- Upper guide for a 10 mm marker that stands upright in a drawing robot car and slides down onto the paper.
- The lower guide is a 10.5 mm hole in the car's chassis, a 1.6 mm FR4 circuit board routed in the same works. Its underside is 15.65 mm above the paper.
- Two hexagon pillars, 4.5 mm across flats and 12 tall, stand on the board 11.5 mm to either side of the pen's axis, tapped M2.5. They may be screwed down up to 0.15 mm off their places.
- Play in both guides together may move the pen's tip by no more than 1 mm.
- Children push the car along by the pen: 30 N sideways, up to 30 mm above this plate.
- 10,000 a year, and it should cost next to nothing.

A flat plate with three holes is all this needs. A mould would be money wasted, so it is routed from the same 1.6 mm FR4 as the chassis.

The pen hole is 10.5 mm. From the chassis's underside to this plate's top the guide is 1.6 + 12 + 1.6 = 15.2 mm long. The tip can move 0.25 + 15.65 × 0.5/15.2 = 0.8 mm, inside the limit.

The outline is a lens 18.4 mm wide, with a round 7.4 mm ear at each pillar that covers the hexagon. Radii of 1.5 mm blend the ears in.

Beside the pen hole 3.95 mm of material remains on each side. Pushed 30 mm up, the pen loads the plate with 30 × 45.2/15.2 = 89 N, or 89/(2 × 3.95 × 1.6) = 7 MPa, nothing for this laminate. The 2.8 mm screw holes add 0.15 mm of slack to the pillars' own 0.15, which could bring the tip's play to 1.1 mm. A pin must therefore line up both guides while the screws are tightened.

CAD program (build123d, mm):

```python
"""Pen plate."""

from functools import cache
from build123d import *

SIDES = (-1, 1)  # toward -y, toward +y
BOARD_T = 1.6
M25_CLEAR = 2.8
PEN_HOLE = 10.5
PILLAR_SPAN = 23
PEN_PLATE_W = 18.4
PEN_PLATE_R = 14.7
PEN_EAR_D = 7.4


@cache
def pen_plate_outline():
    with BuildSketch() as plan:
        for s in SIDES:
            with Locations((0, s * (PEN_PLATE_R - PEN_PLATE_W / 2))):
                Circle(PEN_PLATE_R, mode=Mode.ADD if s < 0 else Mode.INTERSECT)
        with GridLocations(PILLAR_SPAN, 0, 2, 1):
            Circle(PEN_EAR_D / 2)
        fillet(plan.vertices().filter_by(lambda v: abs(v.Y) > 1), 1.5)
    return plan.sketch


with BuildPart() as plate:
    with BuildSketch():
        add(pen_plate_outline())
        Circle(PEN_HOLE / 2, mode=Mode.SUBTRACT)
        with GridLocations(PILLAR_SPAN, 0, 2, 1):
            Circle(M25_CLEAR / 2, mode=Mode.SUBTRACT)
    extrude(amount=BOARD_T)

result = plate.part
```
